A pilot's camera hangs under a drone's frame plate on soft dampers, and a motor turns it from side to side. This part joins the dampers to the motor. Depths count from the plate's underside.

- Dampers: three, 12 mm high and 12 mm across, on a 20 mm radius, with M3 threads in their lower ends.
- Motor: 46 mm across, but only 33 mm in its top 4 mm. It is hung from its top face, which has three M3 threads on a 13 mm radius, turned 60° from the dampers. Leads run down through its centre.
- The motor's turning half starts 33 mm down and must stay free.
- The part must sway with the dampers without touching the plate.
- Hanging mass: about 0.5 kg.
- Spray comes from the side; keep it off dampers and motor head.
- 120 a year.

With only 5 N hanging from it, this part is mostly a spray cover round a small deck. At 120 a year it is turned from acetal bar, which needs no tool and no coating against detergent.

The deck is 3 mm thick and lies 12 mm down, right under the dampers. Three 3.4 mm holes take the dampers' screws from below, and three more take the motor's from above. The 60° turn keeps the motor's screw heads clear of the dampers; the dampers' own screw heads lie under the deck, beside the motor's narrow top. A 17.5 mm hole in the middle lets the leads through with room to twist.

The wall is 60 mm across and 2.5 mm thick. It rises round the dampers to 2 mm below the plate, which is the room for swaying. Below the deck it hangs 13 mm round the motor's head, and ends 5 mm above the turning half.

Spray that gets in through the 2 mm gap gathers on the deck. Without a drain of its own it could leave only by the middle hole, onto the motor and its leads. So the deck has three 4 mm holes on a 25 mm radius, in line with the motor's screws, where the water drops between motor and wall. The middle hole lies level with them, so it has a lip 5 mm high and 1 mm thick, or water would still run in there. The lip is also why the hole is no wider: it ends 9.75 mm from the centre, and the motor's screw heads begin at 10.15 mm.

The part in CadQuery (millimetres):

```python
"""Pan housing. Hangs on three dampers, and carries the pan motor under its deck.
Z points up, and counts from the camera's tilting axis, 117 mm below the plate's underside."""

import cadquery as cq

ARM_Z = 690
CLAMP_H = 32
LOWER_T = 3
LOWER_TOP = ARM_Z - CLAMP_H
LOWER_Z = LOWER_TOP - LOWER_T
CAMERA_Z = 538
COLUMN_D = 60
COLUMN_ZS = (89, 115)
COLUMN_WALL = 2.5
DAMPER_H = 12
DAMPER_R = 20
PAN_DECK_T = 3
PAN_STATOR_SCREW_R = 13
CLEAR = {3: 3.4, 4: 4.5, 5: 5.5, 6: 6.6}

GIMBAL_TOP = LOWER_Z - CAMERA_Z
PAN_DECK_Z = GIMBAL_TOP - DAMPER_H
PAN_TOP = PAN_DECK_Z - PAN_DECK_T
PAN_DRAIN_D, PAN_DRAIN_R = 4, 25  # the water drops between motor and wall
PAN_HOUSING_WAY = 17.5
PAN_LIP_T, PAN_LIP_H = 1, 5  # keeps the deck's water out of the leads' way


def pan_housing_profiles():
    """Outside from the foot up; the lower and the upper hollow, each from its mouth inward."""
    r, bore, way, (foot, top) = COLUMN_D / 2, COLUMN_D / 2 - COLUMN_WALL, PAN_HOUSING_WAY / 2, COLUMN_ZS
    lip, lip_top = way + PAN_LIP_T, PAN_DECK_Z + PAN_LIP_H
    return (
        [(r - 1.5, foot), (r, foot + 1.5), (r, top)],
        [(bore, foot), (bore, PAN_TOP), (way, PAN_TOP)],
        [(bore, top), (bore, PAN_DECK_Z), (lip, PAN_DECK_Z), (lip, lip_top), (way, lip_top)],
    )


outside, lower, upper = pan_housing_profiles()
housing = (
    cq.Workplane("XZ")
    .polyline(outside + upper + lower[::-1])
    .close()
    .revolve(360, (0, 0), (0, 1))
)

result = (
    housing.copyWorkplane(cq.Workplane("XY", origin=(0, 0, PAN_DECK_Z)))
    .polarArray(DAMPER_R, 30, 360, 3)
    .hole(CLEAR[3], PAN_DECK_T)
    .polarArray(PAN_STATOR_SCREW_R, 90, 360, 3)
    .hole(CLEAR[3], PAN_DECK_T)
    .polarArray(PAN_DRAIN_R, 90, 360, 3)
    .hole(PAN_DRAIN_D, PAN_DECK_T)
)
```
